The same box holds the X-ray detector under a patient table and on a chest stand, 400 a year. A tray for the panel slides out of one side; with its moving slide rails it's 490.6 mm wide and up to 28 high, centred 35 mm above the box's underside. Two runners, 480 long and 64 high, stand inside along that direction, and on them lie frames of 500 x 470 mm that must face the beam uncovered. From the middle, the carriers below take M5 screws at 241 mm across and 154 along. Two small magnets in the tray's front, 225 mm to each side and 12 up, should hold it shut. Seen from the tray's side with the beam side up, and measured from the middle, cables leave through the floor at 110 to the right, 60 toward the back. A charging dock stands at the back on two M3 screws, 48 and 72 to the left and 212 back. Under the table a brake magnet hangs from the middle by two M4 screws, 32 to each side; on the chest stand a control grip hangs near the tray's side, 220 forward, by two M4 screws at 9 and 83 to the right and an M6 screw at 224, with its own cable at 46.

The beam side must be open and the rest closed, so this is a tray of 2 mm sheet with four folded walls, 515 x 490 x 70 mm. I use DC01 steel because the tray's magnets then cling straight to the front wall, and no catch or keeper plate is needed.

The front wall has a mouth of 494 x 35 mm, centred at 35 mm. It passes the slide rails with 1.7 mm on each side and leaves a 17.5 mm strip below for the magnets and another above, which keep the wall in one piece.

The four corners are closed and welded. Walls that end where their folds do leave a slit of 2.8 mm at each corner. The strip above the mouth then hangs on two posts only 6.5 mm wide, and a push of about 30 N near one end bends its post for good. So above the fold every wall is 2 mm longer at both ends, and neighbours meet edge to edge. The weld runs the whole height and also fills the small hole at the foot, where two folds end.

The welds are ground to a radius of 4 mm, like the outside of the folds. The chest stand's front cover is rounded inside and goes over these corners: a square one would be 1 mm too big for it, and the round one leaves 0.6 mm. At least 1.17 mm of weld remains. A push on the upper strip bends it: 30 N at 20 mm from the corner make at most 30 x 20 = 600 N mm. Beside that strip alone the weld has 17.5 x 1.17² / 6 = 4 mm³ against this, so it bears 150 N/mm², and common weld metal yields only at about 400. The strip itself is still a 2 mm sheet, free over 494 mm, so the box mustn't be lifted by its middle.

Four holes at 241 and 154 mm let one set of M5 screws clamp runner, floor and carrier together. So the runners, and not the sheet, take the load.

One blank serves both places. It has the holes for the table's brake magnet and for the chest stand's grip, and whichever set isn't used stays empty. The two cable holes are 20 mm, for grommets.

CAD program (OpenSCAD, mm):

```openscad
// Detector housing. Open toward the beam, +z; the tray goes in from -y.

$fn = 96;
eps = 0.01;

BOTH = [1, -1];
CLEAR_4 = 4.5;
CLEAR_5 = 5.5;
CLEAR_6 = 6.6;
MAGNET_EARS = 32;
MAGNET_SCREW_D = 4;
BUCKY_PORT_D = 20;
BUCKY = [515, 490, 70];
BUCKY_T = 2;
BUCKY_HOLES = [241, 154];
BUCKY_PORT = [110, 60];
DRAWER_MOUTH = [494, 35];
SLIDE_Z = 35;
DOCK_X = -60;
DOCK_HOLES = [12, 212];
POD_AT = [46, -220];
POD_SCREWS = 37;
POD_GRIP_X = 224;

POD_HOLES = [for (side = BOTH) [POD_AT[0] + side * POD_SCREWS, POD_AT[1]]];
DOCK_SCREWS = [for (side = BOTH) [DOCK_X + side * DOCK_HOLES[0], DOCK_HOLES[1]]];

function four(x, y) = [for (a = BOTH, b = BOTH) [a * x, b * y]];
function two(x, y = 0) = [[x, y], [-x, -y]];
function arc(c, r, from, to, n = 24) =
    [for (i = [0:n]) let (a = from + (to - from) * i / n) c + r * [cos(a), sin(a)]];

// Holes through the floor.
module holes(points, d) {
    for (p = points)
        translate([p[0], p[1], -eps])
            cylinder(d = d, h = BUCKY_T + 2 * eps);
}

module rounded_rectangle(size, r) {
    offset(r = r)
        square([size[0] - 2 * r, size[1] - 2 * r], center = true);
}

// Section of a folded wall, with the strip of floor that it grows from.
module fold(out, height, t) {
    bend = [out / 2 - 2 * t, 2 * t];
    polygon(concat(
        [[out / 2 - 3 * t, 0]],
        arc(bend, 2 * t, -90, 0),
        [[out / 2, height], [out / 2 - t, height]],
        arc(bend, t, 0, -90),
        [[out / 2 - 3 * t, t]]
    ));
}

// A sheet with walls folded up at a radius of one thickness; size is over all.
module pan(size, t) {
    translate([-size[0] / 2 + 2 * t, -size[1] / 2 + 2 * t, 0])
        cube([size[0] - 4 * t, size[1] - 4 * t, t]);
    for (angle = [0, 90, 180, 270]) {
        out = angle % 180 == 0 ? size[0] : size[1];
        along = angle % 180 == 0 ? size[1] : size[0];
        rotate([0, 0, angle])
            rotate([90, 0, 0])
                linear_extrude(along - 4 * t, center = true)
                    fold(out, size[2], t);
    }
}

difference() {
    union() {
        pan(BUCKY, BUCKY_T);

        // above the fold the walls meet at the corners, whose welds are ground round
        translate([0, 0, 2 * BUCKY_T])
            linear_extrude(BUCKY[2] - 2 * BUCKY_T)
                difference() {
                    rounded_rectangle(BUCKY, 2 * BUCKY_T);
                    square([BUCKY[0] - 2 * BUCKY_T, BUCKY[1] - 2 * BUCKY_T], center = true);
                }

        // the weld's foot fills the hole where two folds end
        for (p = four(BUCKY[0] / 2 - 1.4 * BUCKY_T, BUCKY[1] / 2 - 1.4 * BUCKY_T))
            translate([p[0], p[1], 1.4 * BUCKY_T])
                sphere(1.1 * BUCKY_T);
    }

    // drawer mouth
    rotate([90, 0, 0])
        linear_extrude(BUCKY[1] / 2 + eps)
            translate([0, SLIDE_Z])
                rounded_rectangle(DRAWER_MOUTH, 2);

    holes(four(BUCKY_HOLES[0], BUCKY_HOLES[1]), CLEAR_5);
    holes(POD_HOLES, CLEAR_4);
    holes(two(MAGNET_EARS), MAGNET_SCREW_D + 0.1);
    holes(DOCK_SCREWS, 3);
    holes([[POD_GRIP_X, POD_AT[1]]], CLEAR_6);
    holes([BUCKY_PORT, POD_AT], BUCKY_PORT_D);  // cables
}
```
